A steel carriage slides by hand on two polished 9.9 mm rods in a kitchen machine. It needs a plain bearing in each of its two sleeves, so 6,000 a year.

Each sleeve is 45 mm long and bored 13 mm, with a recess 15.5 mm wide and 3 mm deep at both ends. The sleeve's end faces strike fixed stops at each end of the stroke, and the bearing must stay out of that contact.

The load is up to 120 N across the rod, with a tilting moment of up to 10 Nm on each bearing. Play on the rod should be about 0.1 mm, because the carriage guides fingers between blades. Surroundings: water, starch, salt, and a little food-grade oil.

The bearing goes in from the rear by hand, before the rod, and must then stay put without glue or extra pieces. The rod enters from the rear too.

Acetal runs on steel with little oil and doesn't rust. The tilt presses hardest: 6 x 10 Nm / (10 x 44² mm³) is about 3 MPa. At this volume turning from bar avoids a mould.

The bore is 10 mm for the wanted 0.1 mm of play, and the body 12.95 mm for a light fit in the sleeve. A 14.6 mm collar stops in the rear recess. At the front, two crossed slots, 2 mm wide and 9 mm long, make four arms with barbs 13.8 mm across. They spring in through the bore and open in the front recess, with 0.3 mm of end play.

Once the rod is in, the arms can move inwards only by the rod's play, far less than the 0.4 mm they need to come free.

It is 44 mm long and stays inside both sleeve ends, clear of the stops. A 0.5 mm countersink at the collar leads the rod in.

The part in FreeCAD (millimetres):

```python
"""Bush. A collar at the rear and four barbed arms at the front, which the rod keeps from springing in."""

import FreeCAD as App
import Part
from FreeCAD import Vector

BORE = 10
BORE_SINK = 11
SLEEVE_L = 45
BUSH_D, BUSH_PLAY, MOUTH_D, MOUTH_L = 13, 0.05, 15.5, 3  # an acetal bush snaps into each sleeve
COLLAR_D, BARB, BARB_GAP, BUSH_END, BUSH_SLOT = 14.6, 0.4, 0.3, 0.5, (2, 9)

r, barb_z, collar_z = (BUSH_D - BUSH_PLAY) / 2, MOUTH_L - BARB_GAP, SLEEVE_L - MOUTH_L
profile = [
    (BORE / 2, BUSH_END), (BUSH_D / 2 - BARB, BUSH_END), (BUSH_D / 2 + BARB, barb_z - BARB), (BUSH_D / 2 + BARB, barb_z), (r, barb_z),
    (r, collar_z), (COLLAR_D / 2, collar_z), (COLLAR_D / 2, SLEEVE_L - BUSH_END), (BORE_SINK / 2, SLEEVE_L - BUSH_END),
    (BORE / 2, SLEEVE_L - BUSH_END - (BORE_SINK - BORE) / 2),  # leads the rod in
]
wire = Part.makePolygon([Vector(x, 0, z) for x, z in profile + profile[:1]])
bush = Part.Face(wire).revolve(Vector(0, 0, 0), Vector(0, 0, 1), 360)
for width, length in ((BUSH_SLOT[0], MOUTH_D), (MOUTH_D, BUSH_SLOT[0])):
    bush = bush.cut(Part.makeBox(width, length, BUSH_SLOT[1], Vector(-width / 2, -length / 2, BUSH_END)))

result = bush
Part.show(result)
```
